- Function: open and close two switch poles, one above and one below the shaft, during a 60° turn.
- The shaft is 7 mm square steel and must be insulated from the live poles around it. At off two of its flats are level; the operator turns it clockwise to on.
- Two followers with round noses of 2 mm radius press inward with up to 31 N each. At off their noses must be held 11.3 mm from the axis.
- At on the contacts take over the springs' force when the noses are at 7.7 mm. The contacts wear, so leave at least 0.5 mm beneath the noses.
- The angle on the shaft can be out by 1.5° each way.
- Bearings: 12.6 mm bores in 3 mm floors, whose facing sides are 15.1 mm apart. The next unit follows at 18.1 mm.
- Round room of 11.6 mm radius; greased; 60,000 a year.

A disc of 11.3 mm radius holds both poles open, and two opposite notches let them close. The notch floor lies at 7.0 mm, 0.7 mm below the noses, which leaves that much for the contacts to wear.

Each ramp is cut from 19° to 54° of the turn. Spread over 35°, the 3.6 mm lift stays near a 30° pressure angle, and the last 6° cover the play on the shaft. The notch edges are rounded to 1 mm.

I mould it in unfilled flame-retardant PA6, which has no glass to scrape the followers. The disc is 7.6 mm thick and cored from both faces. Its two flats, where no follower rides, give room for the gate.

The hub is 18.0 mm long, so neighbouring hubs almost meet inside the floor and sleeve the shaft. Its 12.2 mm ends are the journals. The square hole is narrowest in the middle, which lets the cam align itself to its bearings.

CAD program (FreeCAD, mm):

```python
"""Cam. Its rim holds the poles open at 0, its notches let them close at 1; the hub insulates the shaft.

Drawn 40 degrees into the turn from 0 (off) to 1 (on), with y up and z toward the operator."""

import math

import FreeCAD as App
import Part
from FreeCAD import Vector

DRAFT, WALL, END_PLAY = 0.75, 2, 0.15
THROW = 60
SQUARE = 7.15
SQUARE_R = 0.4
JOURNAL = 12.2
SLEEVE = 13.7
PITCH = 18.1
FLOOR = 3
LEAD_IN = 0.4
CAM_R, CAM_FLAT, CAM_TURN, CAM_H, RAMP_FROM, RAMP_TO, RAMP_R = 11.3, 10.7, 40, 7.6, 19, 54, 9.5
LIFT = 3.6
WEAR = 0.7
ROOM = PITCH - FLOOR - 2 * END_PLAY
CAM_ROOT = CAM_R - LIFT - WEAR
ORIGIN, Z = Vector(0, 0, 0), Vector(0, 0, 1)


def polar(r, angle, z=0):
    a = math.radians(angle)
    return Vector(r * math.cos(a), r * math.sin(a), z)


def arc(start, mid, end):
    return Part.Arc(start, mid, end).toShape()


def line(start, end):
    return Part.LineSegment(start, end).toShape()


def rounded_square(size, r, z):
    c = size / 2 - r
    edges = []
    for angle in (0, 90, 180, 270):
        turn = App.Rotation(Z, angle)
        corner = turn.multVec(Vector(c, c, z))
        next_corner = turn.multVec(Vector(-c, c, z))
        edges.append(arc(corner + polar(r, angle), corner + polar(r, angle + 45), corner + polar(r, angle + 90)))
        edges.append(line(corner + polar(r, angle + 90), next_corner + polar(r, angle + 90)))
    return Part.Wire(edges)


def square_hole():
    """Takes the shaft; narrowest in the middle, so that the piece floats on it."""
    grow = 10 * math.tan(math.radians(DRAFT))
    middle = rounded_square(SQUARE, SQUARE_R, 0)
    ends = [rounded_square(SQUARE + 2 * grow, SQUARE_R + grow, z) for z in (-10, 10)]
    return Part.makeLoft([ends[0], middle, ends[1]], True, True)


middle, top, foot = 90 + THROW - CAM_TURN, THROW - RAMP_FROM, THROW - RAMP_TO


def ramp(s):
    start, end = polar(CAM_R, s * top), polar(CAM_ROOT, s * foot)
    chord = end - start
    sagitta = RAMP_R - math.sqrt(RAMP_R**2 - (chord.Length / 2) ** 2)
    bulge = Vector(-chord.y, chord.x, 0) * (s * sagitta / chord.Length)
    return arc(start, (start + end) * 0.5 + bulge, end)


notch = Part.Face(Part.Wire([
    ramp(1),  # curved ramps keep the pressure angle near 30 degrees
    line(polar(CAM_ROOT, foot), polar(CAM_ROOT, -foot)),
    ramp(-1),
    line(polar(CAM_R, -top), Vector(3 * CAM_R, 0, 0)),
    line(Vector(3 * CAM_R, 0, 0), polar(CAM_R, top)),
]))
notch = notch.translated(Vector(0, 0, -CAM_H / 2)).extrude(Vector(0, 0, CAM_H))

p = Part.makeCylinder(CAM_R, CAM_H, Vector(0, 0, -CAM_H / 2))
for turn in (0, 180):
    p = p.cut(notch.rotated(ORIGIN, Z, middle + turn))
corners = [polar(CAM_R, middle + turn + side) for turn in (0, 180) for side in (top, -top)]
p = p.makeFillet(1, [e for e in p.Edges if any((e.CenterOfMass - c).Length < 0.01 for c in corners)])
p = p.common(Part.makeBox(2 * CAM_FLAT, 3 * CAM_R, CAM_H, Vector(-CAM_FLAT, -1.5 * CAM_R, -CAM_H / 2)))

# coring
inner, outer = 8 - 2.6 / 2, 8 + 2.6 / 2
slot = Part.Face(Part.Wire([
    arc(polar(outer, 0), polar(outer, 45), polar(outer, 90)),
    arc(polar(outer, 90), Vector(-2.6 / 2, 8, 0), polar(inner, 90)),
    arc(polar(inner, 90), polar(inner, 45), polar(inner, 0)),
    arc(polar(inner, 0), Vector(8, -2.6 / 2, 0), polar(outer, 0)),
]))
slot = slot.extrude(Vector(0, 0, CAM_H / 2))
for turn in (0, 180):
    coring = slot.rotated(ORIGIN, Z, turn - 25)
    for z in (WALL / 2, -WALL / 2 - CAM_H / 2):
        p = p.cut(coring.translated(Vector(0, 0, z)))

sleeve_r, sleeve_h = SLEEVE / 2 + 0.05, ROOM / 2 - 0.1
sleeve_end_r = sleeve_r - sleeve_h * math.tan(math.radians(DRAFT))
sleeves = [Part.makeCone(sleeve_r, sleeve_end_r, sleeve_h, ORIGIN, Vector(0, 0, s)) for s in (1, -1)]
journal = Part.makeCylinder(JOURNAL / 2, PITCH - 0.1, Vector(0, 0, -(PITCH - 0.1) / 2))
ends = [e for e in journal.Edges if abs(e.CenterOfMass.z) > 1]
journal = journal.makeChamfer(LEAD_IN, ends)
p = p.multiFuse(sleeves + [journal]).removeSplitter()
p = p.cut(square_hole().rotated(ORIGIN, Z, -CAM_TURN))

result = p
Part.show(result)
```
